Two busbar ends meet with their blades' tips 24 mm either side of the joint centre, and a pair of identical contact pieces, one above and one below, must carry 630 A across the gap. Each piece touches both blades 40 mm from the centre, pressed there with 280 N by a leaf spring whose feet bear 29 mm from the centre; four 3 mm ties pass through at 14 mm either side of the centre and 21.5 mm either side of the midline. A cam between the pieces needs a 9 mm gap at the centre while they grip 6 mm blades, and the insulated cell round them is 77.4 mm wide and 95 mm long; 200,000 pieces a year, with no retightening in service.

A wide rigid plate would touch a blade at only a few high spots. I slit both ends into nine fingers, each 5.4 mm wide, so every finger finds the blade with 280 / 9 = 31 N. The piece is stamped from 3 mm half-hard copper and silvered.

Two pieces have 2 x 9 x 5.4 x 3 = 292 mm² at their fingers, or 2.2 A/mm² at 630 A. The spring's push bends the fingers with 280 x 11 = 3,080 Nmm, which is 42 MPa.

The middle stands 1.5 mm off the blade's face, and that makes the cam's 9 mm gap from a 6 mm blade. From there the fingers slope down at 12 degrees, touch at 40 mm on a 7.5 mm radius, and flare up again by 1.4 mm at the ends to lead the blade in.

The slits are 3.2 mm wide, just over the sheet's thickness for the punches' sake. Their roots lie where the ties pass, so no separate holes are needed. Overall it measures 94.6 x 74.2 mm.

The part in CadQuery (millimetres):

```python
"""Bridge. Nine fingers at each end, cranked down to the blade and flared; the rivets pass through the roots of four slits."""

from math import cos, radians, sin, tan
import cadquery as cq

FINGERS, FINGER_PITCH, SLIT, BRIDGE_L, BRIDGE_T, BRIDGE_GAP = 9, 8.6, 3.2, 94, 3, 1.5
BRIDGE_W = FINGERS * FINGER_PITCH - SLIT
CONTACT_X, CONTACT_R, CONTACT_SLOPE = 40, 4.5, 12
RIVET_X = 14
RIVET_SEAT = 6.4
BRIDGE_SLIT = ((BRIDGE_L + SLIT) / 2 - RIVET_X, SLIT)


def mirrored(points):
    return [(-u, v) for u, v in reversed(points)] + points


BRIDGE_Z, FINGER_RISE = BRIDGE_GAP + BRIDGE_T / 2, tan(radians(CONTACT_SLOPE))
CONTACT_Z = BRIDGE_T + CONTACT_R - (CONTACT_R + BRIDGE_T / 2) / cos(radians(CONTACT_SLOPE))
CRANK_X = CONTACT_X - (BRIDGE_Z - CONTACT_Z) / FINGER_RISE
TIP_Z = CONTACT_Z + (BRIDGE_L / 2 - CONTACT_X) * FINGER_RISE


def bridge_side(d):
    """Corners of the folded strip's surface at distance d above its middle."""
    slope = radians(CONTACT_SLOPE)
    return mirrored([(CRANK_X + d * tan(slope / 2), BRIDGE_Z + d),
                     (CONTACT_X, CONTACT_Z + d / cos(slope)),
                     (BRIDGE_L / 2 - d * sin(slope), TIP_Z + d * cos(slope))])


def inside_bend(edge):
    c = edge.Center()
    return abs(c.y) < CONTACT_X + 1 and 0 < c.z < BRIDGE_GAP + BRIDGE_T - 0.1


SLIT_XS = [(k - FINGERS / 2) * FINGER_PITCH for k in range(1, FINGERS)]

# Folded strip along y, centred on x = 0
strip = (
    cq.Workplane("YZ")
    .polyline(bridge_side(BRIDGE_T / 2) + bridge_side(-BRIDGE_T / 2)[::-1])
    .close()
    .extrude(BRIDGE_W / 2, both=True)
    .edges("|X").filter(inside_bend).fillet(CONTACT_R)
    .edges("|X").edges(">Z or <Z").fillet(CONTACT_R + BRIDGE_T)
)

# Slits part both ends of the strip into fingers
slits = (
    cq.Workplane("XY")
    .pushPoints([(x, s * BRIDGE_L / 2) for x in SLIT_XS for s in (-1, 1)])
    .slot2D(2 * BRIDGE_SLIT[0], BRIDGE_SLIT[1], 90)
    .extrude(2 * RIVET_SEAT, both=True)
)

result = strip.cut(slits)
```
